A crawler wheel has a one-piece foam-filled tyre that can only go on from the inboard side, and this part then holds its inner bead on the rim. The rim's inboard face is flat, with a 94 mm bead seat outside it, a 38 mm recess round the wheel shaft and five 5.5 mm holes on a 52 mm circle, through 20.5 mm of metal. The gear case's hub stands still, 6 mm from that face. In a round sewer the wall pushes the tyre inboard with up to 320 N, when only two wheels carry the crawler. Everything runs wet. At four wheels a machine, 160 are needed a year.

The 6 mm gap decides the thickness: I take 5 mm, which leaves 1 mm to the turning gap. Nuts or screw heads would not fit there, so the ring carries the threads itself, five M5 holes on the 52 mm circle, and the screws come from the wheel's outer side.

The outside diameter is 104 mm, which stands 5 mm above the bead seat and holds the bead. If one screw's share of the ring took all 320 N at the lip, 23.5 mm outside the screws, a strip 30 mm wide would see 60 MPa. 6061 aluminium bears that easily and keeps the wheel light. The 38 mm bore matches the recess and clears the shaft. The ring is faced and bored on the lathe, drilled, tapped and anodised.

CAD program (CadQuery, mm):

```python
"""Rim ring. Clamps the tyre's inner bead"""

import cadquery as cq

RIM_D = 104
RIM_PCD = 52
RIM_SCREWS = 5


ring = (
    cq.Workplane("XY")
    .circle(RIM_D / 2)
    .circle(19)
    .extrude(5)
    .cut(
        cq.Workplane("XY")
        .polarArray(RIM_PCD / 2, 0, 360, RIM_SCREWS)
        .circle(5 / 2)  # M5
        .extrude(5)
    )
)

result = ring
```
